Please design the carrier that lets a drone's camera float on rubber, away from rotor vibration.

Take the midpoint between the two front mounts as origin, with z = 0 at the metal rail above them.
- Front mounts at x ±13.7: each is a rubber damper, 5.4 across, grooved for a 1.2 mm web with a 4.2 hole. The web's middle lies at z −3.6.
- Rear mount 9.0 behind: a rubber buffer made for a 1.4 hole through 3 mm.
- Camera: 19.0 wide, pivoting 8.5 ahead at z −5.0 on one M2×5 screw a side, in threads 3 deep. Its angle is set by hand and must hold.
- Stops: the rail at z = 0, a pad under it on each side above the camera's pivot (x ±11 to ±13, 7.3 to 9.3 ahead, face at z −1.7), and a 7.2 mm flange round each front mount at z −6.7. Allow 0.3 up and 0.4 down.

Pulling the filter off the lens loads the camera with up to 10 N forward. Build 10,000 a year, and keep it light.

The carrier combines arms, webs and stops in one light piece, so I mould it in PA6.

It is a V in plan. A plate 3 thick joins the rear buffer to the two front mounts, and an arm 3 thick reaches forward on each side of the camera, 19 apart inside. The arms end in a rounding of about 3 round the pivot. The screw heads sink 0.5, which leaves 2.5 of arm and puts 2.5 of the M2×5 into the camera. Tightening them clamps the tilt.

Each front mount sits in a cup 7.8 outside and 6.2 inside, 0.4 clear of the damper all round. A web 1.2 thick with a 4.2 hole carries the damper's groove.

The cups' rims are the stops. Their tops lie 0.3 under the rail and their undersides 0.4 above the flanges, which they overlap by 0.5. The arm ends stop in the same way, 0.3 under the rail's pads. A hard knock from above or below then lands on plastic and metal, not on the rubber. One from ahead is still taken by the dampers' necks.

The two longest top edges of the V are bevelled 1.2. The mould parts under that facet, and side slides make the arm ends.

CAD program (FreeCAD, mm):

```python
"""Camera yoke, in the drone's axes: the lens looks along -y, +x is the drone's left, and the brief's origin lies at (0, -35.2, 27.3)."""

import FreeCAD as App
import Part
from FreeCAD import Vector
from math import cos, radians, sin, tan

M2_CLEAR = 2.2
SINK_D = 4  # counterbore for a button head
PLATE_TOP, PLATE_T = 31, 2.5
PLATE_UNDER = PLATE_TOP - PLATE_T
HOOD_SCREW, BUFFER_AT = (13.7, -35.2), (0, -26.2)
RAIL_T = 1.2
RAIL_UNDER = PLATE_UNDER - RAIL_T
PIVOT = (0, -43.7, 22.3)
CAMERA_W = 19
DAMPER_HOLE = 4.2
BOARD_T = 1.2
YOKE_BARREL = 2.5
YOKE_T, YOKE_FACET, ARM_T, ARM_R, ARM_SINK, ARM_ROOT = 3, 1.2, 3, 3, 0.5, HOOD_SCREW[1] - 2.4
YOKE_RISE, YOKE_DROP = 0.3, 0.4  # its travel to the stops
CUP_D, CUP_BORE = 7.8, 6.2
BUFFER_NECK = 1.4
BUSH_COLLAR_T = 0.5
BUSH_L = BUSH_COLLAR_T + 2 * YOKE_BARREL + BOARD_T
YOKE_TOP, CUP_UNDER = RAIL_UNDER - YOKE_RISE, RAIL_UNDER - BUSH_L + YOKE_DROP
DAMPER_Z = RAIL_UNDER - BUSH_COLLAR_T - YOKE_BARREL - BOARD_T / 2


def polar(centre, r, angle):
    return centre[0] + r * cos(radians(angle)), centre[1] + r * sin(radians(angle))


def both_sides(half):
    """An outline that is symmetric about x = 0, from its left half."""
    return [*half, *((-p[0], *p[1:]) for p in reversed(half) if p[0])]


def contour(corners):
    """A polygon whose corners (x, y, radius) are rounded, as a wire of lines and arcs."""
    bends = []
    for before, corner, after in zip([corners[-1], *corners], corners, [*corners[1:], corners[0]]):
        p, r = Vector(*corner[:2], 0), corner[2] if len(corner) > 2 else 0
        u, v = (Vector(*before[:2], 0) - p).normalize(), (Vector(*after[:2], 0) - p).normalize()
        half = u.getAngle(v) / 2
        bends.append([p + u * (r / tan(half)), p + (u + v).normalize() * (r / sin(half) - r), p + v * (r / tan(half))] if r else [p])
    edges = []
    for bend, following in zip(bends, [*bends[1:], bends[0]]):
        if len(bend) == 3:
            edges.append(Part.Arc(*bend).toShape())
        edges.append(Part.LineSegment(bend[-1], following[0]).toShape())
    return Part.Wire(edges)


def shape(corners, placement):
    face = Part.Face(contour(corners))
    face.Placement = placement
    return face


def level(z):
    return App.Placement(Vector(0, 0, z), App.Rotation())


def side(x):
    """The plane along the craft at x, with y and z as its axes."""
    return App.Placement(Vector(x, 0, 0), App.Rotation(Vector(1, 1, 1), 120))


HOOD_SCREWS = both_sides([HOOD_SCREW])
YOKE_PLAN = [(2.2, BUFFER_AT[1] + 2.6), polar(HOOD_SCREW, CUP_D / 2 - 0.5, 55), HOOD_SCREW, (CAMERA_W / 2 + 0.1, ARM_ROOT), (CAMERA_W / 2 + 0.1, -32.8, 0.5), (6.5, -31.4, 1)]
YOKE_ARM = [(ARM_ROOT + 1.2, YOKE_TOP), (ARM_ROOT - 1.6, YOKE_TOP), (PIVOT[1] + 1.8, PIVOT[2] + ARM_R), (PIVOT[1] - ARM_R, PIVOT[2] + ARM_R, ARM_R - 0.1), (PIVOT[1] - ARM_R, PIVOT[2] - ARM_R, ARM_R - 0.1), (ARM_ROOT - 3.2, PIVOT[2] - ARM_R, 1), (ARM_ROOT - 1.8, CUP_UNDER), (ARM_ROOT + 1.2, CUP_UNDER)]


def cup(at):
    """The cup round a damper. Its rims are the stops, against the rail above and the bush's flange below."""
    r, widest = CUP_D / 2, YOKE_TOP - YOKE_FACET
    return [
        Part.makeCone(r - 0.1, r, widest - CUP_UNDER, Vector(*at, CUP_UNDER)),
        Part.makeCone(r, r - 0.05, YOKE_TOP - widest, Vector(*at, widest)),
    ]


def cup_bore(at):
    """The cup's bores: a web in the middle carries the damper's neck."""
    r, under, top = CUP_BORE / 2, DAMPER_Z - BOARD_T / 2, DAMPER_Z + BOARD_T / 2
    return [
        Part.makeCylinder(r, under, Vector(*at, 0)),
        Part.makeCylinder(DAMPER_HOLE / 2, PLATE_TOP, Vector(*at, 0)),
        Part.makeCylinder(r, PLATE_TOP - top, Vector(*at, top)),
    ]


yoke = shape(both_sides(YOKE_PLAN), level(YOKE_TOP)).extrude(Vector(0, 0, -YOKE_T))
top_edges = [e for e in yoke.Edges if abs(e.CenterOfMass.z - YOKE_TOP) < 0.01]
yoke = yoke.makeChamfer(YOKE_FACET, sorted(top_edges, key=lambda e: e.Length)[-2:])

solids, holes = [], []
for hand, at in zip((1, -1), HOOD_SCREWS):
    solids.append(shape(YOKE_ARM, side(hand * CAMERA_W / 2)).extrude(Vector(hand * ARM_T, 0, 0)))
    solids += cup(at)
    holes += cup_bore(at)
    pivot, inward = Vector(hand * (CAMERA_W / 2 + ARM_T), *PIVOT[1:]), Vector(-hand, 0, 0)
    holes.append(Part.makeCylinder(M2_CLEAR / 2, ARM_T, pivot, inward))
    holes.append(Part.makeCylinder(SINK_D / 2, ARM_SINK, pivot, inward))
holes.append(Part.makeCylinder(BUFFER_NECK / 2, PLATE_TOP, Vector(*BUFFER_AT, 0)))

yoke = yoke.multiFuse(solids).removeSplitter()
for hole in holes:
    yoke = yoke.cut(hole)

result = yoke.removeSplitter()
Part.show(result)
```
